An actuator's rod is pushed and pulled with 2 kN, or an estimated 5 kN in a jam, by this part, which rides on a greased Tr12x3 steel screw whose 2.3 N m it must not follow. It slides in a 31 mm bore with two opposite splines, 6 mm wide, with inner edges rounded to 1.8 mm, and reaching in to 12.2 mm from the axis; at right angles to them, ribs with a sensor strip reach in to 11.4 mm, and a 4 × 2 mm magnet must face the strip 5 mm ahead of the part's rear face. The rod, 22 mm outside with an M20x1 thread 19 mm deep, ends 10 mm ahead of that face; a 16 mm collar and an 18.6 mm ring on the screw, 281 mm apart, stop the part 2 mm beyond each end of its 250 mm stroke, the screw is plain and 10.05 mm thick for 4 mm ahead of the collar, and 20,000 are needed a year.

Stops 281 mm apart, less 254 mm of travel, leave a length of 27 mm. The part is turned from CuSn12 bronze, which slides well on a greased steel screw. Its thread is 21.5 mm long, about 7.2 turns of 49.5 mm² each, so 2 kN makes 5.6 MPa.

The first 5.5 mm are bored to 12.5 mm instead. The screw's plain part is 10.05 mm thick, more than the 9 mm inside the nut's thread, and would jam in it at the rear stop.

A flange, 30.8 mm across and 10 mm long, guides the part in the 31 mm bore. Two keyways, 6.4 mm wide, take the splines with 0.2 mm of play a side, and each carries about 2.3 N m / 2 / 14 mm = 82 N. A flat 11 mm from the axis clears the ribs by 0.4 mm and holds the magnet's pocket.

The rest fits inside the rod. Its M20x1 thread starts after a 2 mm relief, so the rod screws right up to the flange, which takes the push.

The model, in CadQuery:

```python
"""Drive nut."""

import cadquery as cq

SCREW_D = 12
NUT_L = 27
NUT_D = 30.8
NUT_FLANGE = 10
NUT_FLAT = 11
NUT_RECESS_D, NUT_RECESS_L = 12.5, 5.5  # clear of the thread's run-out
MAGNET_D = 4
MAGNET_T = 2
SPLINES, SPLINE_W, SPLINE_R, SPLINE_EDGE, KEYWAY_PLAY = (0, 180), 6, 12.2, 1.8, 0.2
ROD_THREAD = 20


def turned(profile):
    """A closed profile of (diameter, z), revolved about Z."""
    points = [(d / 2, z) for d, z in profile]
    return cq.Workplane("XZ").polyline(points).close().revolve(360, (0, 0, 0), (0, 1, 0))


def splines(length, play=0):
    """The tube's splines or, with play, the nut's keyways."""
    depth = SPLINE_W + 2
    return (
        cq.Workplane("XY")
        .polarArray(SPLINE_R - play + depth / 2, 0, 360, len(SPLINES))
        .rect(depth, SPLINE_W + 2 * play)
        .extrude(length)
        .edges("|Z")
        .fillet(SPLINE_EDGE + play)
    )


RELIEF_W, ROD_RELIEF_D = 2, 18.5  # the drive nut's thread relief

nut = turned([(SCREW_D, 0), (NUT_D - 1, 0), (NUT_D, 0.5), (NUT_D, NUT_FLANGE - 0.5), (NUT_D - 1, NUT_FLANGE), (ROD_RELIEF_D, NUT_FLANGE),
              (ROD_RELIEF_D, NUT_FLANGE + RELIEF_W), (ROD_THREAD, NUT_FLANGE + RELIEF_W), (ROD_THREAD, NUT_L - 0.7), (ROD_THREAD - 1.4, NUT_L), (SCREW_D, NUT_L)])
recess = cq.Workplane("XY").circle(NUT_RECESS_D / 2).extrude(NUT_RECESS_L)
flat = (
    cq.Workplane("XY")
    .box(NUT_D, NUT_D, NUT_FLANGE, centered=(True, False, False))
    .translate((0, NUT_FLAT, 0))
)
magnet = (
    cq.Workplane("XZ", origin=(0, NUT_FLAT, NUT_FLANGE / 2))
    .circle((MAGNET_D + 0.1) / 2)
    .extrude(MAGNET_T + 0.1)
)

result = nut.cut(recess).cut(splines(NUT_FLANGE, KEYWAY_PLAY)).cut(flat).cut(magnet)
```
